- Insulates the floor inside a balloon module's sealed case, with -75 °C outside.
- Datum: the centre of the floor's flat part, which is 166.4 x 100.4 mm. Bevels rise from its edges.
- Connector flanges, 10 mm across, with wires already soldered on: at x = -42, -30 and 34, all at y = -45; at x = 42, y = 45; and at x = ±69, y = 0.
- Posts, 14 mm across at the foot: at x = ±78, y = -34 and 42.
- Screw bosses, 9 mm across: at x = ±63, y = ±47.
- Above hangs a battery, 7 mm over the floor, and 6 mm under its straps. Where its straps cross, at x = 29, y = 0, it is 5 mm over the floor for about 18 x 16 mm.
- It is laid in from above after the connectors. Two a year.

The lining should fill most of the gap under the battery without lifting it. A 6 mm closed-cell sheet does so, and gives way by 1 mm where the straps cross.

The blank is 166 x 100 mm, 0.2 mm inside the flat floor on each side. It is laser-cut, since the outline is all there is to make.

What stands near an edge gets an open notch, so the foam drops past the wired connectors and the posts. The connectors at x = -42 and -30 stand so close that they share one notch. The corner notches clear posts and bosses by 0.5 mm. Only the two connectors at y = 0 are far enough in to need holes; these are 13 mm, for 1.5 mm all round the flange.

The model, in build123d:

```python
"""Floor foam. What stands near its edge gets a notch, the rest a hole."""

from math import copysign
from build123d import *

BOSS_D = 8
ROOM_L = 186
ROOM_W = 120
ROOM_BEVEL = 8
FOAM_T = 6  # closed-cell lining
FEED_FLANGE = (10, 1.5)
MOTOR_FEED, SERVO_FEED, CHAMBER_FEEDS, POD_SOCKETS = (-30, -45), (34, -45), [(-42, -45), (42, 45)], [(-69, 0), (69, 0)]
FLOOR_FEEDS = [MOTOR_FEED, SERVO_FEED, *CHAMBER_FEEDS]
TRAY_POSTS = [(x, y) for y in (-34, 42) for x in (-78, 78)]
TRAY_POST_D = (14, 9)
POD_X = 63
POD_SCREW_Y = 47
LOW = (Align.CENTER, Align.CENTER, Align.MIN)
CUT = Mode.SUBTRACT


def block(x, y, z, mode=Mode.ADD):
    """A box between two values on each axis."""
    with Locations((min(x), min(y), min(z))):
        Box(abs(x[1] - x[0]), abs(y[1] - y[0]), abs(z[1] - z[0]), align=Align.MIN, mode=mode)


def pins(points, z, d, length, mode=Mode.ADD):
    """Upright cylinders or holes from the height z; a negative length goes down."""
    with Locations(*[(x, y, min(z, z + length)) for x, y in points]):
        Cylinder(d / 2, abs(length), align=LOW, mode=mode)


def sides(width):
    return -width / 2, width / 2


POD_SCREWS = [(x, y) for x in (-POD_X, POD_X) for y in (-POD_SCREW_Y, POD_SCREW_Y)]

room = FEED_FLANGE[0] / 2 + 1.5
with BuildPart() as part:
    block(sides(ROOM_L - 2 * ROOM_BEVEL - 4), sides(ROOM_W - 2 * ROOM_BEVEL - 4), (0, FOAM_T))
    for x, y in FLOOR_FEEDS:
        block((x - room, x + room), (y - copysign(room, y), 2 * y), (0, FOAM_T), CUT)
    for points, r in ((TRAY_POSTS, TRAY_POST_D[0] / 2 + 0.5), (POD_SCREWS, BOSS_D / 2 + 1)):
        for x, y in points:
            block((x - copysign(r, x), 2 * x), (y - copysign(r, y), 2 * y), (0, FOAM_T), CUT)
    pins(POD_SOCKETS, 0, 2 * room, FOAM_T, CUT)

result = part.part
```
